Two thick lead packs leave a robot's base in free bows that follow its turning, and this bracket on the pedestal's foot aims them at the start. The datum is the front one of two M6 threads in the foot; the other is 19 mm behind it. Two conduit clamps, stacked 75 mm high, bolt to a face 43 mm behind the datum, centred 73 mm up and 10 mm inward. Their M6 screws, 80 mm long, are 33 mm apart on a line that falls outward at 35°, so the packs leave outward at 55° above level. The foot ends 19 mm outward of the datum, and low down the pedestal's flank stands 30 mm inward, and its rounded root 24 mm. The bows tug with up to about 50 N in any direction, all day. 200 are needed yearly.

The clamps' screws pass 75 mm of clamp and have 5 mm left for thread. That sets the sheet at 5 mm, tapped right through, so no nuts are needed behind.

One bend makes the bracket: a foot with two 6.6 mm holes, and an upright wing facing the rear. At the bend it is 37 mm wide. The outer pack runs 73 mm up and 54 mm behind the wing, so 50 N there has a lever of 91 mm and gives 4.5 Nm. Over a section modulus of 37 × 5² / 6 = 154 mm³ that is 30 MPa. That is low enough for a load that never rests.

The wing's outline does two jobs. Low down it stays 19 mm inward of the datum at most, clear of the pedestal's flank. Higher up it leans inward and tilts, to back the slanted clamps.

S235 is laser cut, bent with a 5 mm inner radius, tapped in a jig, tumbled, and powder coated with its two threads plugged.

The part in CadQuery (millimetres):

```python
"""Loop bracket. The datum, the front thread's mouth in the foot, is at (-23, 155, 0); x points to the rear, y outward, and z up, square to the foot's top."""

import cadquery as cq

CLEAR = {3: 3.4, 4: 4.5, 5: 5.5, 6: 6.6, 8: 9, 10: 11, 12: 13.5}  # ISO 273 medium

CLAMP_PITCH = 33
OUTRIGGER_T = 5
LOOP_FOOT, LOOP_RISE, LOOP_CLAMP_AT = ((-32, 20), (136, 173)), 55, (145, 73)
LOOP_WING = ((136, 12), (173, 12), (173, 72, 8), (134, 99, 6), (117, 75, 6), (136, 50, 10))
WING_TAP_D = 6
LOOP_BRACKET_TAPS = ((-23, 155), (-4, 155))


def loop_bracket_blank():
    (toe, wing), sides = LOOP_FOOT
    t = OUTRIGGER_T

    # Bent sheet: the inner radius is the thickness.
    foot = (
        cq.Workplane("XZ", origin=(0, sides[1], 0))
        .moveTo(toe, 0)
        .lineTo(wing - 2 * t, 0)
        .tangentArcPoint((wing, 2 * t), relative=False)
        .lineTo(wing, 20)
        .lineTo(wing - t, 20)
        .lineTo(wing - t, 2 * t)
        .tangentArcPoint((wing - 2 * t, t), relative=False)
        .lineTo(toe, t)
        .close()
        .extrude(sides[1] - sides[0])
    )

    plate = (
        cq.Workplane("YZ", origin=(wing - t, 0, 0))
        .polyline([corner[:2] for corner in LOOP_WING])
        .close()
        .extrude(t)
    )
    for y, z, radius in LOOP_WING[2:]:
        corner = cq.selectors.NearestToPointSelector((wing - t / 2, y, z))
        plate = plate.edges(corner).fillet(radius)

    return (
        foot.union(plate)
        .copyWorkplane(cq.Workplane("XY"))
        .pushPoints(LOOP_BRACKET_TAPS)
        .circle(CLEAR[6] / 2)
        .cutThruAll()
    )


def make_loop_bracket():
    return (
        loop_bracket_blank()
        .copyWorkplane(cq.Workplane("YZ"))
        .center(*LOOP_CLAMP_AT)
        .polarArray(CLAMP_PITCH / 2, LOOP_RISE - 90, 360, 2)
        .circle(WING_TAP_D / 2)
        .cutThruAll()
    )


result = make_loop_bracket()
```
